- Closes the hinge end of a sheet-steel box and carries the hinge.
- Datum: floor underside, mid-depth.
- It bears outward on flanges along the floor and both walls. Their free edges are at z = 14 and y = ±34. The flat of each flange starts at z = 2 and y = ±46, where 1 mm inside bend radii end.
- A hinge leaf, 64.6 wide and 1.5 thick, lies on the panel's outer face from z = 118.5 to about 129. Its three knuckles, centred at y = 0 and ±26, overhang it; the axis is at z = 130.5, 6.7 mm outside the panel. The joint to the leaf can be reached only from inside.
- The lid's half of the hinge passes over the panel, underside at z = 145.5.
- Hinge load: 100 N up when carried, 180 N down when the locked lid is forced by its handle.
- 3,000 a year; dry rooms.

A flat blank is enough, since the flanges around it supply the folds: 1 mm DC01, laser cut, spot welded behind them.

It is 92 x 143 mm. The width and the lower edge stop where the bends' radii end, so the sheet lies flat, with 12 mm of lap on three sides. The lower corners are rounded to 2 mm. The top edge comes to z = 145, which leaves 0.5 mm under the lid's hinge leaf.

The overhanging knuckles keep a spot-welding electrode off the outer leaf. So three 6 mm holes, at y = 0 and ±26 and z = 123.5, let plug welds be made from inside. Each lies below a knuckle, close to where the load enters, and is fully backed by the leaf.

The model, in FreeCAD:

```python
"""End panel."""

import math

import FreeCAD as App
import Part
from FreeCAD import Vector

T = 1  # shell, end panels and lid
T_FITTING = 1.5  # hinge leaves and backing strip
BEND_R = 1  # inside radius in the 1 mm sheet
OUTER_R = BEND_R + T
DEPTH = 96
SEAT = 147  # the lid lands on the latch panel's hems
HEIGHT = SEAT - 0.5  # the other rims lie lower, so that the hinge can't bind
PANEL_W, PANEL_H = DEPTH - 2 * OUTER_R, HEIGHT - OUTER_R - T_FITTING  # the lid leaf passes over the end panel
PANEL_CORNER = 2
HINGE_Z = 130.5
KNUCKLE_PITCH = 13
PLUG_WELD_D, PLUG_WELD_Z = 6, HINGE_Z - 7  # three holes in the end panel, welded shut onto the body leaf


def panel_outline(height):
    """An end panel's face; its origin is the middle of the lower edge."""
    x = PANEL_W / 2
    r = PANEL_CORNER
    m = r * (1 - math.sqrt(0.5))  # from the sharp corner to the middle of the arc, along x and y
    upper = Part.makePolygon([
        Vector(x, r, 0),
        Vector(x, height, 0),
        Vector(-x, height, 0),
        Vector(-x, r, 0),
    ])
    left = Part.Arc(Vector(-x, r, 0), Vector(-x + m, m, 0), Vector(-x + r, 0, 0))
    lower = Part.LineSegment(Vector(-x + r, 0, 0), Vector(x - r, 0, 0))
    right = Part.Arc(Vector(x - r, 0, 0), Vector(x - m, m, 0), Vector(x, r, 0))
    return Part.Face(Part.Wire(upper.Edges + [left.toShape(), lower.toShape(), right.toShape()]))


panel = panel_outline(PANEL_H).extrude(Vector(0, 0, T))

# the weld metal isn't drawn
plug_welds = [
    Part.makeCylinder(PLUG_WELD_D / 2, T, Vector(i * 2 * KNUCKLE_PITCH, PLUG_WELD_Z - OUTER_R, 0))
    for i in (-1, 0, 1)
]

result = panel.cut(plug_welds)
Part.show(result)
```
